Lower of two hub plates of a drone, 32 mm apart. Datum: hub centre, x lengthwise, mm. Screws are M3 unless stated.

- Arms at 0 and 180°: bolts at radii 153 and 196. At ±45 and ±135°: 78 and 121. All lie 15 to each side of the arm's line.
- Pan drive: spigot 61.7 across; six screws on a 76 circle, from 30°.
- Posts: radii 103 and 142, 26° each side of ±y; also (−141, 15), (−115, 15).
- Grip walls: (±78, ±186). Fingers pass between radii 172 and 201.
- Power board: (±36, 104), (±36, 140). The boards are inspected from below at (0, ±122).
- Aerials, M6: (±81, −168).
- Compass stalk: (±13, −158), a 6.6 tube between.

The outline matches the upper plate, through which the diagonal 22 mm tubes rise from radius 143. Landing puts 4.1 kN in-plane on the spigot. Twenty a year.

This is a flat piece with some fifty holes, so it is laser cut from sheet, rounded by hand where fingers hold it, and painted. Twenty a year need no tooling for that.

I take 7075-T6, 1.5 mm thick. The spigot's hole is 62 mm, so the landing load bears on 62 x 1.5 mm: 4,100 N / 93 mm² = 44 MPa, far below yield.

The outline is a disc of 164 mm radius. Tongues carry it out to 201 mm under the long arms, and wings to 210 mm for the hands. Notches 30 mm wide start at radius 129 and leave 4 mm beside each diagonal tube in the matching upper plate.

Two hatches, 58 x 44 mm, show the boards from below. M3 holes are 3.4 mm and the aerials' 6.4 mm. The stalk's tube gets a 7 mm hole. Further windows between the bolt groups take out weight.

Along the hand slots and the wings' outer rims, a square laser-cut edge of 1.5 mm sheet can cut the fingers that carry the craft. Those edges are rounded by 0.5 mm on both faces before painting, which leaves 0.5 mm of flat between the rounds. The other edges are only deburred. The upper plate has the same slots and rims, so I ask its designer for the same 0.5 mm there.

CAD program (CadQuery, mm):

```python
"""Lower hub plate."""

import math
import cadquery as cq

CLAMP_PITCH = 30
CLEAR = {2: 2.4, 2.5: 2.9, 3: 3.4, 4: 4.5}  # clearance holes
SLEEVE_D = 7
LONG_REACH, SHORT_REACH, FAN = 600, 525, 45
ARMS = [(0, LONG_REACH, -1, 141), (FAN, SHORT_REACH, 1, 88), (180 - FAN, SHORT_REACH, -1, 92),
        (180, LONG_REACH, 1, 39), (180 + FAN, SHORT_REACH, -1, 88), (-FAN, SHORT_REACH, 1, 92)]
ROOT_CLAMPS = (-447, -404)
HUB_T = 1.5
HUB_R, WING_R = 164, 210
WING = [(105, 127), (81, 194)]
TONGUE = [(158, 33), (201, 20)]
NOTCH_R, NOTCH_W = 129, 30
GRIP_R, GRIP_X = (172, 201), (52, 70)  # the hand slot in each wing
GRIP_EDGE = 0.5  # rounds the edges that fingers carry the craft by, before painting
VENT = [(13, 50), (24, 50), (35, 64), (35, 83), (13, 90)]
HATCH = (58, 44)  # in the lower plate, under each plug board
WALL_BOLT = (78, 186)
PLUG_SCREWS = [(r, 90 + a) for r in (103, 142) for a in (-26, 26)]
POWER_Y = 122
POWER_HOLES = (72, 36)
AERIAL_AT = (81, -168)
AERIAL_THREAD = 6
MAST_AT = (-128, 15)
MAST_SCREWS = 26
STALK_AT = (0, -158)
STALK_SCREWS = 26
PAN_PCD = 76
PAN_PILOT = 62


def polar(r, angle):
    return (r * math.cos(math.radians(angle)), r * math.sin(math.radians(angle)))


def circle_of(r, count, start=0):
    return [polar(r, start + k * 360 / count) for k in range(count)]


def four(x, y):
    return [(x, y), (-x, y), (-x, -y), (x, -y)]


def both_sides(points):
    """An outline that is symmetric about x, from its upper half."""
    return [(x, -y) for x, y in reversed(points)] + list(points)


def clamp_holes(*stations):
    return [(x, side * CLAMP_PITCH / 2) for x in stations for side in (1, -1)]


def prism(points):
    return cq.Workplane("XY").polyline(points).close().extrude(HUB_T)


def rounded(points, radius):
    return prism(points).edges("|Z").fillet(radius)


def rounded_rect(length, width, radius):
    return (
        cq.Workplane("XY")
        .rect(length, width)
        .extrude(HUB_T)
        .edges("|Z")
        .fillet(radius)
    )


def discs(points, diameter):
    return cq.Workplane("XY").pushPoints(points).circle(diameter / 2).extrude(HUB_T)


def turned(body, angle):
    return body.rotate((0, 0, 0), (0, 0, 1), angle)


def root_point(heading, reach, x, y=0):
    turn = cq.Location((0, 0, 0), (0, 0, 1), heading)
    return (turn * cq.Location((reach + x, y, 0))).toTuple()[0][:2]


ROOT_BOLTS = [root_point(a, reach, *hole) for a, reach, *_ in ARMS for hole in clamp_holes(*ROOT_CLAMPS)]
MAST_HOLES = [(MAST_AT[0] + side * MAST_SCREWS / 2, MAST_AT[1]) for side in (1, -1)]
PLUG_POSTS = [polar(r, a + turn) for turn in (0, 180) for r, a in PLUG_SCREWS]
POWER_POSTS = [(x, POWER_Y + y) for x, y in four(POWER_HOLES[0] / 2, POWER_HOLES[1] / 2)]
AERIALS = [(side * AERIAL_AT[0], AERIAL_AT[1]) for side in (1, -1)]
STALK_HOLES = [(STALK_AT[0] + side * STALK_SCREWS / 2, STALK_AT[1]) for side in (1, -1)]


def hub_outline():
    wing = prism([(0, 0), *WING, (WING[1][0] - 9, WING[1][1] + 25), (9 - WING[1][0], WING[1][1] + 25),
                  *[(-x, y) for x, y in reversed(WING)]])
    tongue = prism(both_sides(TONGUE[::-1]))
    outline = cq.Workplane("XY").circle(HUB_R).extrude(HUB_T)
    for turn in (0, 180):
        outline = outline.union(turned(wing, turn)).union(turned(tongue, turn))
    outline = outline.intersect(cq.Workplane("XY").circle(WING_R).extrude(HUB_T))
    notch = rounded_rect(HUB_R, NOTCH_W, 3).translate((NOTCH_R + HUB_R / 2, 0, 0))
    for heading, reach, *_ in ARMS:
        if reach == SHORT_REACH:  # the short arms rise through notches
            outline = outline.cut(turned(notch, heading))
    return outline


def hub_blank():
    """What both hub plates share."""
    grip = (
        cq.Workplane("XY")
        .circle(GRIP_R[1])
        .circle(GRIP_R[0])
        .extrude(HUB_T)
        .intersect(prism([(GRIP_X[0] - 4, GRIP_R[0] - 13), (GRIP_X[1], GRIP_R[0] + 11), (GRIP_X[1] - 4, WING_R),
                          (4 - GRIP_X[1], WING_R), (-GRIP_X[1], GRIP_R[0] + 11), (4 - GRIP_X[0], GRIP_R[0] - 13)]))
        .edges("|Z")
        .fillet(2)
    )
    vents = [rounded([(s * x, y) for x, y in VENT[::s]], 3) for s in (1, -1)]
    blank = hub_outline()
    for turn in (0, 180):
        for opening in (grip, *vents):
            blank = blank.cut(turned(opening, turn))
    screws = [*ROOT_BOLTS, *four(*WALL_BOLT), *PLUG_POSTS, *MAST_HOLES, *circle_of(PAN_PCD / 2, 6, 30)]
    return blank.cut(discs([(0, 0)], PAN_PILOT)).cut(discs(screws, CLEAR[3]))


plate, window = hub_blank(), rounded(both_sides([(106, 46), (84, 46), (56, 20)]), 5)
hatch = rounded_rect(*HATCH, 5)
for turn in (0, 180):
    plate = plate.cut(turned(window, turn))
for y in (POWER_Y, -POWER_Y):
    plate = plate.cut(hatch.translate((0, y, 0)))
plate = (
    plate
    .cut(discs(AERIALS, AERIAL_THREAD + 0.4))
    .cut(discs([*POWER_POSTS, *STALK_HOLES], CLEAR[3]))
    .cut(discs([STALK_AT], SLEEVE_D))
)


def held(edge):
    center = edge.Center()
    return math.hypot(center.x, center.y) > HUB_R and abs(center.x) < GRIP_X[1]


# on both faces, round the hand slots and along the wings' outer rims
result = plate.edges("<Z or >Z").filter(held).fillet(GRIP_EDGE)
```
